- The sliding seal of a 5 ml glass syringe, and the only part of the piston that liquid touches.
- Glass bore: 14.57 ±0.005 mm.
- Steel head that carries it, heights from 0.1 mm above the head's 14 mm flange: neck 12.6 mm to 1.5; barb 13 mm to 1.95, then sloping at 18.6° to 12.63 at 2.5; groove to 5.1; nose 12.63 to its flat end at 5.8.
- In the groove: a greased O-ring, 9 x 2, centred at 3.8. Stretched on the groove's 9.4 mm floor, it stands 13.3 mm across until the tip squeezes it, and must not be cut when the tip goes on.
- The top must stand at 7.0.
- Loads: 3.6 bar in work, 6.8 held; 132 N against a flat stop. Drag about 20 N. Speed 15 mm/s.
- Liquids: water, buffers, dilute acids and alkalis; 15 to 35 °C.
- 1,000 a year.

PTFE slides on glass without lubricant, but it creeps and shrinks in the cold. So the tip is a thin cup, and the rubber ring behind its wall keeps it pressed out.

Only a narrow land touches the glass, from 3.5 to 4.2 mm, right over the ring. It is 14.6 mm across, 0.03 more than the bore. From the land the outside slopes down to 14.4, which it reaches at 3.1 below and at 6.5 above. The wall behind the land is 1 mm, and the crown 1.2 mm, backed by the head's flat end.

The bore is 12.6 mm, tight on the steel nose, so liquid cannot press the wall inward. An inner bead snaps behind the barb; it stretches by 0.4 / 12.6 = 3 %. Afterwards the glass leaves it too little room to slip back.

The mouth opens to 13.5 mm at 20°, wider than the ring, with rounded edges that do not cut it. The whole cup is turned in one chucking, so no jaw bends its thin wall.

The model, in CadQuery:

```python
"""Piston tip."""

from math import radians, tan
import cadquery as cq

BORE_D = 14.57
TIP_H = 7
TIP_D = 14.4
SKIRT_H = 3.1
CROWN_EDGE = 0.5
SEAL_PRESS = 0.03
TIP_LAND = (3.5, 4.2)
TIP_BORE_D = 12.6
TIP_BORE = 5.8
PISTON_RING_Z = 3.8
PISTON_GROOVE_W = 2.6
TIP_MOUTH_D, TIP_LEAD_ANGLE, TIP_MOUTH_R, TIP_THROAT_R = 13.5, 20, 0.1, 0.5
BARB_D = 13
BEAD_H = 1.5

SEAL_R = (BORE_D + SEAL_PRESS) / 2
TIP_BORE_R, TIP_SLOPE, RAMP_END = TIP_BORE_D / 2, tan(radians(TIP_LEAD_ANGLE)), PISTON_RING_Z - PISTON_GROOVE_W / 2
TIP_LEAD_L, RAMP_START = (TIP_MOUTH_D / 2 - TIP_BORE_R) / TIP_SLOPE, RAMP_END - (BARB_D / 2 - TIP_BORE_R) / TIP_SLOPE
PISTON_TIP = [(TIP_MOUTH_D / 2, 0), (TIP_D / 2, 0), (TIP_D / 2, SKIRT_H), (SEAL_R, TIP_LAND[0]), (SEAL_R, TIP_LAND[1]), (TIP_D / 2, TIP_H - CROWN_EDGE),
              (TIP_D / 2 - CROWN_EDGE, TIP_H), (0, TIP_H), (0, TIP_BORE), (TIP_BORE_R, TIP_BORE), (TIP_BORE_R, RAMP_END), (BARB_D / 2, RAMP_START),
              (BARB_D / 2, BEAD_H), (TIP_BORE_R, BEAD_H), (TIP_BORE_R, TIP_LEAD_L)]

tip = cq.Workplane("XZ").polyline(PISTON_TIP).close().revolve(360, (0, 0, 0), (0, 1, 0))
tip = tip.faces("<Z").edges(cq.selectors.RadiusNthSelector(0)).fillet(TIP_MOUTH_R)
tip = tip.edges(cq.selectors.NearestToPointSelector((0, 0, TIP_LEAD_L))).fillet(TIP_THROAT_R)

result = tip
```
